This part is the consumable face of a small magnetron sputter gun. Argon ions wear it away to coat wafers with a pure tellurium film. Heights are from the gun's flat, water-cooled copper seat, at 0.

- Sit in a round bore of 51.0 to 51.8 mm, and stay free in it from 20 to 100 °C.
- Be held by a ring concentric with the bore, with an opening of 44.8 to 48.8 mm, in any pairing. The ring bears on the front at a height of 3.0 to 3.4 mm, with up to 500 N.
- Pass 15 W into the seat through conductive paste (10,000 W/m²·K). 80% enters in a ring 26 mm in mean diameter and 8 mm wide.
- Allow a groove 2 mm deep, with 0.8 mm left under it.
- Bring no impurity above 20 ppm, or 150 ppm in total.
- Release no trapped gas at 2 × 10⁻⁶ mbar.
- 300 are needed a year.

The film must be pure tellurium, so the whole part is tellurium 99.99%, bare and in one piece. That grade allows 100 ppm in total but sets no limit on any one impurity, so each lot is also certified to hold each one under 10 ppm. It is sliced from a melt-grown billet, which avoids the pores of pressed powder and needs no die for 300 a year. Grinding all over then gives a plain disc with square edges and no recess to hold gas.

The diameter is 50.8 mm +0/−0.1 mm. The largest disc clears the tightest bore by 0.2 mm. Heating by 80 K takes up 0.07 mm of that if the grains point in mixed directions, and 0.12 mm if the billet's grains line up with their fastest-growing direction across the disc (about 30 × 10⁻⁶ per K). The smallest, pushed to one side of the widest bore, still has 25.35 − 0.55 − 24.4 = 0.4 mm under the ring.

At 3.18 mm ±0.1 mm thick, it suits the ring and leaves at least 2.28 mm to wear. The drop under the heated ring, ignoring sideways spread, is 18,400 W/m² × 0.00318 m / 2 W/m·K = 29 K. Cracking at 15 W is still to be tested. The back is flat, so the clamp force passes straight into the seat without bending the disc.

CAD program (OpenSCAD, mm):

```openscad
// Target. A square-edged disc: the back, at z = 0, lies on the cooled seat; the front faces the plasma.

$fn = 192;

diameter = 50.8;  // 2 inch target, for a gun seat of 51.0 to 51.8
thickness = 3.18;  // 1/8 inch target, clamped by the gun's ring

module target() {
    cylinder(h = thickness, d = diameter);  // plain flat back
}

target();
```
